A small electronics case is clamped on a chest band by a metal plate on the wearer's side. This pad lies between that plate and the body.
- The plate is 44 x 42 mm with 4 mm corners. Its edges must not be felt.
- Two countersunk M3 screws sit in the plate on its vertical centre line, 13 mm above and below the middle. Their heads are 6.7 mm across and flush.
- A 2 mm hexagon key must reach the screws with the pad in place.
- Worn over clothing for up to two hours.
- 20 a year.

The pad must hide a hard edge and still let a key through. Foam 5 mm thick does the first. It measures 52 x 50 mm and so overhangs the plate by 4 mm all round. Its corners are 8 mm, which keeps that overhang equal round the plate's 4 mm corners.

Two 4 mm holes, 26 mm apart, stand over the screws. They pass the key easily but are smaller than the screw heads, so foam still covers each head's rim.

A flat outline with two holes is cut from sheet by laser in one go, without a cutting die.

The part in CadQuery (millimetres):

```python
"""Backing pad."""

import cadquery as cq

LINK_CORNER = 4
PAD_T = 5
KEY_WAY = 4
BACKING_PITCH = 26
BACKING_PAD = (52, 50)
BACKING_HOLES = [(0, way * BACKING_PITCH / 2) for way in (-1, 1)]
size = BACKING_PAD
corner = 2 * LINK_CORNER
thickness = PAD_T
holes = [(BACKING_HOLES, KEY_WAY)]

plate = (
    cq.Workplane("XY")
    .rect(size[0], size[1])
    .extrude(thickness)
    .edges("|Z")
    .fillet(corner)
)
for points, d in holes:
    plate = plate.cut(
        cq.Workplane("XY").pushPoints(points).circle(d / 2).extrude(thickness)
    )

result = plate
```
